At the top of a class II lantern, this part brings the lead in, clamps the rain cap on the chimney and carries lampholder and pull loop. Below the cap's face it passes two 0.5 mm sheets with 10.3 mm holes, the lower with flats 8.7 mm apart, then a 0.9 mm lock washer, a 3 mm M10 x 1 nut and the holder's M10 x 1 entry, 8.5 mm deep, whose floor must also leave 0.9 mm for the head of an insulating liner of 5.5 mm outside diameter. Two 2.1 mm cores run through the liner up to a sealing grommet 9 mm across and 3 mm thick; the loop is 2.3 mm wire, swings, and is pulled with up to 30 N. Bulb changes twist the joint with 2 N m, the cores must never touch the loop, and the yearly need is 100,000.

A threaded part with a through bore is quickest from bar, so it is turned in free-cutting 11SMnPb30, then milled, drilled and tumbled. The shank adds up from its neighbours: 1.0 + 0.9 + 3 + 7.6 = 12.5 mm. Its first 1.5 mm is plain and centres the two sheets.

Two flats 8.5 mm apart key it in the chimney, and one of them seats the holder's lock screw. A collar of 13 mm clamps the cap.

The 5.6 mm bore takes the liner. It opens to 8.5 mm for the last 3 mm, where the 9 mm grommet is squeezed in flush with the top.

The loop turns in two 2.5 mm holes, 8 mm above the cap. They are blind and flat-bottomed, and stop 3.6 mm from the axis. That leaves 0.8 mm of steel towards the bore, so the wire's ends cannot reach the cores.

CAD program (OpenSCAD, mm):

```openscad
// Bush.

$fn = 96;

BUSH_D = 10.5;
BUSH_H = 13;
BUSH_COLLAR_D = 13;
BUSH_COLLAR_H = 3;
CHAMFER = 0.6;
BUSH_BORE = 5.6;  // the cable way below the mouth
MOUTH_D = 8.5;
MOUTH_L = 3;
NIPPLE_D = 10;
NIPPLE_L = 12.5;
NIPPLE_FLATS = 8.5;
LOOP_Z = 8;
LOOP_HOLE = 2.5;
LOOP_FLOOR = 3.6;

bore = BUSH_BORE / 2;
nipple = NIPPLE_D / 2;
collar = BUSH_COLLAR_D / 2;
eps = 0.01;

module body() {
    rotate_extrude()
        polygon([
            [bore, -NIPPLE_L], [nipple - CHAMFER, -NIPPLE_L], [nipple, CHAMFER - NIPPLE_L],
            [nipple, 0], [collar, 0], [collar, BUSH_COLLAR_H - CHAMFER], [collar - CHAMFER, BUSH_COLLAR_H],
            [BUSH_D / 2, BUSH_COLLAR_H], [BUSH_D / 2, BUSH_H], [MOUTH_D / 2, BUSH_H],
            [MOUTH_D / 2, BUSH_H - MOUTH_L], [bore, BUSH_H - MOUTH_L],
        ]);
}

module flats() {
    mirror([0, 0, 1])
        linear_extrude(NIPPLE_L + eps)
            for (side = [1, -1])
                translate([side * (NIPPLE_FLATS + NIPPLE_D) / 2, 0])
                    square(NIPPLE_D, center = true);
}

module loop_hole(side) {
    translate([side * LOOP_FLOOR, 0, LOOP_Z])
        rotate([0, side * 90, 0])
            cylinder(d = LOOP_HOLE, h = BUSH_D);
}

difference() {
    body();
    flats();
    for (side = [1, -1])
        loop_hole(side);
}
```
